- The load-bearing member in a mannequin's upper arm, from elbow pivot to shoulder.
- Datum: the elbow's axis (y); x to the shoulder, z to the front.
- Elbow: 8 mm shoulder screw, 24 mm friction washers; this part's face at y = 0.5. The forearm bends from straight through 135 degrees to the front, and carries an 8 mm stop pin 16.5 mm from the axis toward the wrist, which must meet a stop at both ends.
- Shoulder: a 6 mm steel plate across the arm at x = 154, to be joined rigidly. It has a slot from y = -19.2 to -7.8, z = -22.2 to -17.8.
- A vibration motor, 26 mm thick, stands on z = -18 with M3 screws at x = 80 and 124, y = -15.
- Shell bosses for 3.9 mm tapping screws end at z = -22, at (40, -11), (60, -16) and (140, -14).
- Load: 70 N in any direction at the wrist, 251 mm beyond the elbow.
- 200 a year, two in each mannequin.

The pull makes 70 N x 405 mm = 28 N m at the shoulder end. A flat 4 mm strip, 28 mm high, would see 380 MPa sideways and bend for good. So the bone is an angle, laser-cut from 4 mm S355 and bent once. The web turns in the elbow, and the flange carries motor and shell.

The elbow end has to be flat. Its hub, of 20 mm radius, has a notch in which the stop pin runs, so the bone itself ends the 135 degrees. Beside the notch 23.3 mm of web remains: 70 N x 262 mm / 62 mm³ = 295 MPa, against a yield of 355. This is the weakest place.

At the other end web and flange butt against the plate, and a tab in its slot places them for welding. The pivot hole is reamed to 8.1 mm, as the laser leaves it rough. The weld, 154 mm away, does not change its size but can pull the bone askew, so a fixture holds pivot and plate in line during welding.

The model, in build123d:

```python
"""Upper arm bone. Flat at the elbow, where its web turns, and an angle from x = 26 on; web and flange are welded to the plate at the shoulder."""

import math
from build123d import *

BONE_Z = -18
BONE_FROM = 26
UPPER_FLANGE, UPPER_WEB, BONE_TAB = 23, 6, (-19, -8)  # how far the flange reaches toward -y, the top of the web, the tab in the shoulder's plate (from and to, y)
ELBOW_WEB = 28
BONE_SCREWS = {"upper": [(40, -11), (60, -16), (140, -14)], "fore": [(-52, 13), (-88, 13)]}
SHAKER_AT, SHAKER_SCREWS = (102, -15, BONE_Z), (-22, 22)  # seizure motor
TWIST_X = 160
TWIST_PLATE = 6
ELBOW_RANGE = 135
LINK_THICK = 4
BEND_RADIUS = 4
FRICTION_THICK = 1
HUB_R = 20
STOP_R = 16.5
PIVOT_D = 8
PIVOT_HOLE = PIVOT_D + 0.1
CLEAR = {3: 3.4, 4: 4.5, 5: 5.5, 6: 6.2, 8: 9}
HIGH = (Align.CENTER, Align.CENTER, Align.MAX)


def outline(points):
    """A face through (u, v) points; a third number rounds that corner."""
    face = Face(Wire.make_polygon([p[:2] for p in points]))
    for u, v, *r in points:
        if r:
            face = face.fillet_2d(r[0], [min(face.vertices(), key=lambda c: math.hypot(c.X - u, c.Y - v))])
    return face


def bent(path, thick=LINK_THICK, radius=BEND_RADIUS):
    """The outline of sheet that is bent along a middle line."""
    points, left, right = [Vector(*p) for p in path], [], []
    ways = [(b - a).normalized() for a, b in zip(points, points[1:])]
    for p, a, b in zip(points, [ways[0], *ways], [*ways, ways[-1]]):
        out, turn = Vector(-a.Y - b.Y, a.X + b.X) * (thick / 2 / (1 + a.dot(b))), a.cross(b).Z
        for side, edge in ((1, left), (-1, right)):
            q = p + out * side
            edge.append((q.X, q.Y, radius + thick * (turn * side < 0)) if turn else (q.X, q.Y))
    return left + right[::-1]


def prism(axis, shape, start, end, mode=Mode.ADD):
    """Extrudes an outline or a sketch along x (drawn in y, z), y (drawn in x, z) or z."""
    plane = {"x": Plane.YZ.offset(start), "y": Plane.XZ.offset(-start), "z": Plane.XY.offset(start)}[axis]
    with BuildSketch(plane) as profile:
        add(outline(shape) if isinstance(shape, list) else shape)
    extrude(profile.sketch, end - start, dir=[axis == k for k in "xyz"], mode=mode)


def block(xs, ys, zs, mode=Mode.ADD):
    with Locations((sum(xs) / 2, sum(ys) / 2, sum(zs) / 2)):
        Box(*(abs(b - a) for a, b in (xs, ys, zs)), mode=mode)


def bore(places, d, depth):
    with Locations(*places):
        Cylinder(d / 2, depth, align=HIGH, mode=Mode.SUBTRACT)


def polar(r, degrees):
    return r * math.cos(math.radians(degrees)), r * math.sin(math.radians(degrees))


def turning_leg(arm, first, last, hole=PIVOT_HOLE):
    """The plate of a pivot that turns against the stop pin, which runs in its notch between two angles."""
    half, floor, reach = PIVOT_D / 2 + 0.02, STOP_R - PIVOT_D / 2 - 0.3, HUB_R + 10
    inner, outer = ([Vector(*polar(r, a)) for a in (first - math.degrees(math.asin(half / r)), (first + last) / 2, last + math.degrees(math.asin(half / r)))] for r in (floor, reach))
    with BuildSketch() as leg:
        Circle(HUB_R)
        if arm:
            add(outline(arm))
        add(Face(Wire([Edge.make_three_point_arc(*outer), Edge.make_line(outer[2], inner[2]), Edge.make_three_point_arc(*inner[::-1]), Edge.make_line(inner[0], outer[0])])), mode=Mode.SUBTRACT)
        Circle(hole / 2, mode=Mode.SUBTRACT)
    return leg.sketch


y, z, root, end = (FRICTION_THICK + LINK_THICK) / 2, BONE_Z - LINK_THICK / 2, BONE_Z + BEND_RADIUS, TWIST_X - TWIST_PLATE
web = [(0, -18), (HUB_R, -18), (BONE_FROM - 3, root), (end, root), (end, UPPER_WEB), (36, UPPER_WEB), (BONE_FROM + 2, root + ELBOW_WEB), (0, root + ELBOW_WEB)]
with BuildPart() as bone:
    prism("x", bent([(y, root + 2), (y, z), (-UPPER_FLANGE, z)]), BONE_FROM, end)
    prism("y", turning_leg(web, 180 - ELBOW_RANGE, 180), y - LINK_THICK / 2, y + LINK_THICK / 2)
    block((end, TWIST_X - 1), BONE_TAB, (BONE_Z - LINK_THICK, BONE_Z))
    bore([(*at, BONE_Z) for at in BONE_SCREWS["upper"]], CLEAR[4], LINK_THICK)
    bore([Pos(*SHAKER_AT) * Pos(u, 0, 0) for u in SHAKER_SCREWS], 3, LINK_THICK)

result = bone.part
```
